A robot joint must stay put when power fails. A sprung pin, 3 mm thick, then drops at 30 mm from the motor's axis, and your part, on the motor shaft, has to catch it.

The shaft is 25 mm across. Your part sits loose on it, squeezed between two friction linings of 25.3 × 30 mm, and slips at 3.4 N m to spare the gear. There is 1.5 mm of height for it. The solenoid's foot begins 33.4 mm from the axis.

The motor turns 100 times for one turn of the joint, and the joint may sag by at most 0.8° before it is caught. The pin may drop while the shaft still turns. 200 a year.

A flat star with six arms does the job, laser cut from 1.5 mm spring steel, which stands the knock of a pin that drops on a turning shaft.

Six arms stand 60° apart. At worst the pin lands on top of an arm, slides off and is met by the next one, so from rest the shaft turns 60° at most. Through 100 to 1 the joint sags 0.6°.

The arms are 4 mm wide and end at radius 31.5, past the pin's centre and 1.9 mm short of the solenoid. At the slip torque the pin presses with 3.4 / 0.03 = 113 N. The arm leaves the round body at radius 26.5, so the lever is 3.5 mm and the stress about 100 MPa. Fillets of 0.8 mm ease the arms' roots.

The bore is 25.3 mm, so the star turns freely on the shaft when it slips, and its flat faces cover the linings completely.

CAD program (build123d, mm):

```python
"""Large brake star."""

import math
from dataclasses import dataclass
from build123d import *

BUTTON_HEAD = {3: (5.7, 1.65, 2), 4: (7.6, 2.2, 2.5), 5: (9.5, 2.75, 3), 6: (10.5, 3.3, 4)}  # ISO 7380: head, height, key


def polar(radius, degrees):
    return radius * math.cos(math.radians(degrees)), radius * math.sin(math.radians(degrees))


def circle_of(diameter, count, start=0):
    return [polar(diameter / 2, start + k * 360 / count) for k in range(count)]


BAND = 1.5
BOARD = 1.6
PILOT = 2  # the reducer's output enters its flange so far
CARRIER_ANGLES, POST_ANGLES = (80, 150, -150, -80), (55, 180, -55)
SHIM, STAR, CLUTCH_WASHER, LINING = 0.5, 1.5, 0.5, 0.5  # the brake's slip clutch on the rotor's tail
CLUTCH_TOP = SHIM + STAR + 2 * (CLUTCH_WASHER + LINING)
ROTOR_RING_GAP = 1.9
ROTOR_POLE = 2  # length of the poles on the rotor's encoder ring, as its read chip AS5304 takes them
MASTER_POLES = 64
TUBE_UNDER = 0.05  # the cable tube is turned so far under size; hard anodising gives back 0.025, which makes it f7
RELIEF_HOLE = 8


@dataclass(frozen=True)
class JointSize:
    """One size of joint. z runs from the seam toward the lid, x along the branch."""
    name: str
    radius: float  # barrel
    screw: int  # thread of reducer and connection screws
    socket: float  # radius of the bore that takes an output flange or a tube's end piece
    slip: float  # a side, off what goes into the socket
    socket_depth: float
    socket_screws: int
    band: float  # width of the rebate for flat ring and sponge ring
    mouth: tuple  # lid seam: height over the branch's axis, slope
    crown: tuple  # lid top: height over the branch's axis, slope, edge radius
    gear: int  # strain wave frame size
    gear_flange: tuple  # diameter, thickness, bolt circle
    gear_body: tuple  # diameter, depth behind the seat
    gear_output: tuple  # diameter, height before the seat, bolt circle
    gear_input: tuple  # diameter, length behind the body, bolt circle, thread
    gear_shaft: tuple  # diameter, bore
    motor: tuple  # stator diameter, stack, end winding, stator bore, rotor bore
    bearing: tuple  # bore, outside, width
    tube: tuple  # cable tube: diameter, wall
    board: float  # radius
    lift: int  # of the board over the carrier
    posts: float  # radius at which board and lid are screwed
    lid_post: int
    brake: float  # radius at which the pin stands
    spring: tuple  # disc springs that clamp the brake star: outside, bore, thickness, number nested, cone free and fitted, newtons of all
    nut: float  # diameter of the clutch nut
    dowel: int  # length of the pin that clocks a socket
    flange_thread: float  # depth to which the output flange's blind threads are tapped
    rotor_poles: int  # of the rotor's encoder ring
    master_pole: float  # length of a pole on the output ring's outer track
    capsule: tuple = ()  # the slip ring of a joint that turns twice round: diameter, length, spindle

    branch = property(lambda j: j.radius - 1)
    spigot = property(lambda j: j.socket - j.slip)
    socket_screw = property(lambda j: 2 * j.screw + 4)
    socket_flat = property(lambda j: 2 * j.screw)
    socket_screw_z = property(lambda j: -1 - j.socket_flat / 2)
    socket_screw_top = property(lambda j: j.branch - BAND - 0.3)
    socket_screw_seat = property(lambda j: j.socket_screw_top - BUTTON_HEAD[j.screw][1])
    short_screw = property(lambda j: 2 * j.screw + 2)
    journal = property(lambda j: (j.tube[0] - TUBE_UNDER) / 2)
    tube_bore = property(lambda j: j.tube[0] / 2 - j.tube[1])
    flange_bore = property(lambda j: RELIEF_HOLE / 2 if j.capsule else j.tube_bore)
    seat = property(lambda j: j.gear_output[1] - PILOT)
    gear_end = property(lambda j: j.seat + j.gear_body[1])
    hub = property(lambda j: j.gear_end + j.gear_input[1])
    hub_end = property(lambda j: j.hub + j.motor[1] + 3)
    stack_end = property(lambda j: j.hub + 1 + j.motor[1])
    carrier = property(lambda j: j.stack_end + j.motor[2] + 3)
    carrier_top = property(lambda j: j.carrier + j.bearing[2])
    tail = property(lambda j: j.lift - ROTOR_RING_GAP)
    nut_seat = property(lambda j: CLUTCH_TOP + j.spring[2] * j.spring[3] + j.spring[5])
    spanner_holes = property(lambda j: circle_of(j.bearing[0] + 10.4, 2))
    dowel_floor = property(lambda j: j.socket_screw_top - j.dowel)
    carrier_pilot = property(lambda j: j.motor[0] / 2 - 1)
    carrier_screws = property(lambda j: [polar(j.motor[0] / 2 + 4.5, a) for a in CARRIER_ANGLES])
    carrier_radius = property(lambda j: j.motor[0] / 2 + 8.5)
    carrier_flat = property(lambda j: j.motor[0] / 2 + 2)
    post_points = property(lambda j: [polar(j.posts, a) for a in POST_ANGLES])
    leads = property(lambda j: j.motor[0] / 2 - 4)
    board_z = property(lambda j: j.carrier_top + j.lift)
    board_flat = property(lambda j: j.board - 7)
    bus_plug = property(lambda j: j.board_flat - 9)
    motor_plug = property(lambda j: (9, 20.5 - j.board) if j is LARGE else (4.5, 16.5 - j.board))
    brake_plug = property(lambda j: (2, j.board - 8))
    tube_end = property(lambda j: j.board_z + BOARD + 7)
    rotor_track = property(lambda j: j.rotor_poles * ROTOR_POLE / math.tau)
    master_track = property(lambda j: MASTER_POLES * j.master_pole / math.tau)
    bridge = property(lambda j: j.lid_post - 2.2)
    bridge_top = property(lambda j: j.board_z + BOARD + j.bridge)


LARGE = JointSize("Large", radius=74.5, screw=5, socket=64, slip=0.05, socket_depth=12, socket_screws=10, band=11.5, mouth=(53, 20), crown=(86, 10, 10),
                  gear=32, gear_flange=(142, 11, 132), gear_body=(115, 32.5), gear_output=(97, 25, 72), gear_input=(54, 7, 45, 4), gear_shaft=(44, 36),
                  motor=(100, 23, 6, 75, 62), bearing=(25, 37, 7), tube=(18, 1.5), board=56, lift=12, posts=46, lid_post=20, brake=30,
                  spring=(39.6, 25.5, 0.5, 4, 0.8, 0.4, 410), nut=40, dowel=14, flange_thread=11, rotor_poles=48, master_pole=1.5, capsule=(15.5, 38, 8))
STAR_ARMS = 6
j = LARGE

with BuildPart() as star:
    with BuildSketch() as outline:
        Circle(j.brake - 3.5)
        with PolarLocations(0, STAR_ARMS, 180 / STAR_ARMS):
            Rectangle(j.brake + 1.5, 4, align=(Align.MIN, Align.CENTER))
        fillet(outline.vertices().filter_by(lambda v: abs(v.Y) > 0.1), 0.8)
        Circle(j.bearing[0] / 2 + 0.15, mode=Mode.SUBTRACT)
    extrude(amount=STAR)

result = star.part
```
